Job: hold a loose scriber in an iron tool so that finger and thumb pull it out with 2 to 5 N, again and again, and it never drops out by itself.

The scriber is a hard steel pin, 2 mm in diameter, with a 7 mm taper to its point. It goes 32.9 mm into the tool, measured from the flat seat at the mouth. The hole is reamed to 3.5 mm for 15 mm, then continues at 3.3 mm. The iron round it is only 1.5 mm thick. The scriber's knob has a flat face 4.6 mm across and needs a stop 0.6 mm above the seat. A neighbouring cap comes within 3.1 mm of your axis. Oil and fine swarf will get in. 4,000 a year.

A steady pull over many cycles needs a spring that tolerates small errors in size. The bush is spring-hard phosphor bronze, turned from rod and slit 10 mm deep into two fingers. Their flat jaws stand 1.7 mm apart, so the 2 mm pin springs each out by 0.15 mm. With a section of 0.114 mm⁴ and a 9 mm arm, each presses with 3 × 110,000 × 0.114 × 0.15 / 9³ = 8 N. At a friction of 0.2 the pull is 3.2 N, and the finger's stress, about 370 MPa, stays elastic. A well-oiled pin may fall just under 2 N, so the pull is to be tested.

The fingers are 3 mm across in a 3.5 mm hole, so they have room to open. The pin's own taper spreads the jaws, and a 2.15 mm bore guides it.

The knurled seat is only 0.015 mm tight, to spare the thin iron. A 5 mm collar, 0.6 mm thick, stops the knob and clears the cap.

The model, in CadQuery:

```python
"""Scriber bush. Along z from under its collar, with its two fingers as they stand without the pin."""

from math import radians, tan
import cadquery as cq

LEAD = 0.5
SOCKET_D = 3.5
COLLAR_D, COLLAR_L = 5, 0.6
BUSH_L, BUSH_BORE_D, FINGER_D, FINGER_L, SLIT_W = 14, 2.15, 3, 10, 0.8  # split bush
BUSH_TIGHT = 0.015  # a light, knurled fit, since the iron round it is thin
JAW_L, JAW_FREE = 1.3, 1.7  # the pin springs each finger 0.15 outward

# The seat is knurled but drawn plain
r, root = (SOCKET_D + BUSH_TIGHT) / 2, BUSH_L - FINGER_L
bush = (
    cq.Workplane("XZ")
    .polyline([
        (BUSH_BORE_D / 2, -COLLAR_L), (COLLAR_D / 2, -COLLAR_L), (COLLAR_D / 2, 0), (r, 0), (r, root - 2 * LEAD),
        (FINGER_D / 2, root), (FINGER_D / 2, BUSH_L), (0, BUSH_L),
        (0, BUSH_L - JAW_L + BUSH_BORE_D / 2 / tan(radians(59))), (BUSH_BORE_D / 2, BUSH_L - JAW_L),
    ])
    .close()
    .revolve(360, (0, 0), (0, 1))
)

# Slit, and the gap between the two flat jaws
for width, length in ((SLIT_W, FINGER_L), (JAW_FREE, JAW_L + LEAD)):
    bush = bush.cut(
        cq.Workplane("XY", origin=(0, 0, BUSH_L - length))
        .box(SOCKET_D, width, length, centered=(True, True, False))
    )

result = bush
```
